Users of a hand rivet gun need one small tool, stored in its handle, for two jobs. It turns nosepieces with 10 mm hexagon heads 5.5 mm high; the spares sit in a row, 16.3 mm apart. It also turns a screw with a 13 mm head, a 4.5 mm hole through its middle and a slot 1.2 mm wide and 1.2 mm deep. Both are tightened by hand.

It is stored in a rubber pocket 38 mm long, open at both ends and with room for 15 mm of the tool to stand out at the top, with a slot 1.6 mm thick and 8.2 mm wide that should grip it by stretching about 0.4 mm. Taking the slot's middle as datum, the handle's grip runs alongside below the pocket, 5.6 mm away, and whatever hangs out there should lie close to it, clear of the fingers. The tool gets wet. Quantity: 50,000 a year.

Both ends can be cut from one strip, so a progressive die makes the wrench in C45, 2 mm thick. It is then hardened and zinc plated.

The shank is 8 mm wide and 50 mm long, and its 2 mm thickness gives the pocket its 0.4 mm of stretch. The shank's end tapers over 7 mm to a ground blade 0.8 mm thick. At 8 mm wide it bridges the screw's 4.5 mm hole and bears on the slot at both sides.

The other end is a ring 17 mm across with a 10.2 mm hexagon. Its radius of 8.5 mm and the neighbouring head's corner at 5.8 mm add up to 14.3, so the ring clears that head at the 16.3 mm spacing. At the hexagon's corners 2.6 mm of metal remains, more than the strip's thickness.

A shallow crank of 18° shifts the ring 3.9 mm sideways, so that in the pocket it lies 0.7 mm from the grip.

The model, in CadQuery:

```python
"""Wrench. The blade's tip is at y = 0, and z points toward the handle's grip; the middle of the pocket's slot is at z = 1."""

from math import cos, radians, sin, tan
import cadquery as cq

HEX = 10
WRENCH_T = 2
WRENCH_SHANK = 50
WRENCH_CRANK = 10.5
WRENCH_ANGLE = 18
WRENCH_R = 6
WRENCH_NECK = 10
WRENCH_W, WRENCH_RING, WRENCH_HEX = 8, 17, HEX + 0.2
BLADE_T, BLADE_L = 0.8, 7  # its screwdriver tip


def wrench_line():
    """The middle of the strip, seen on edge, in the plane (y, z): shank, crank, and on through the ring."""
    angle, tangent = radians(WRENCH_ANGLE), (WRENCH_R + WRENCH_T / 2) * tan(radians(WRENCH_ANGLE / 2))
    knee, crank = WRENCH_SHANK + tangent, WRENCH_CRANK + 2 * tangent
    y, z = knee + crank * cos(angle), WRENCH_T / 2 + crank * sin(angle)
    return [(0, WRENCH_T / 2), (knee, WRENCH_T / 2), (y, z), (y + tangent + WRENCH_NECK, z)]


def wrench_outline(ring_y):
    """Shank and ring, seen flat; the shank's end fits the retaining screw's slot."""
    ring = cq.Workplane("XY", origin=(0, ring_y, 0))
    corner = WRENCH_HEX / 2 / cos(radians(30))
    hexagon = [(corner * cos(radians(a)), corner * sin(radians(a))) for a in range(30, 390, 60)]
    return (
        cq.Workplane("XY")
        .center(0, ring_y / 2)
        .rect(WRENCH_W, ring_y)
        .extrude(WRENCH_RING, both=True)
        .union(ring.circle(WRENCH_RING / 2).extrude(WRENCH_RING, both=True))
        .edges("|Z")
        .edges(cq.selectors.BoxSelector((-WRENCH_W, 1, -WRENCH_RING), (WRENCH_W, ring_y - 1, WRENCH_RING)))
        .fillet(2)
        .cut(ring.polyline(hexagon).close().extrude(WRENCH_RING, both=True))
    )


_, (knee, _), (y, z), (ring_y, _) = wrench_line()
half = WRENCH_T / 2
miter = half * tan(radians(WRENCH_ANGLE / 2))
end = ring_y + WRENCH_RING
inner = [(knee - miter, WRENCH_T), (y + miter, z - half)]  # corners inside the two bends
outer = [(knee + miter, 0), (y - miter, z + half)]


def bend_edges(corners):
    """Selects the strip's edges at two corners of its profile."""
    first, second = [cq.selectors.NearestToPointSelector((0, *corner)) for corner in corners]
    return first + second


strip = (
    cq.Workplane("YZ")
    .polyline([
        (0, (WRENCH_T - BLADE_T) / 2),
        (BLADE_L, 0),
        outer[0],
        inner[1],
        (end, z - half),
        (end, z + half),
        outer[1],
        inner[0],
        (BLADE_L, WRENCH_T),
        (0, (WRENCH_T + BLADE_T) / 2),
    ])
    .close()
    .extrude(WRENCH_RING, both=True)
    .edges("|X")
    .edges(bend_edges(inner))
    .fillet(WRENCH_R)
    .edges("|X")
    .edges(bend_edges(outer))
    .fillet(WRENCH_R + WRENCH_T)
)

result = strip.intersect(wrench_outline(ring_y))
```
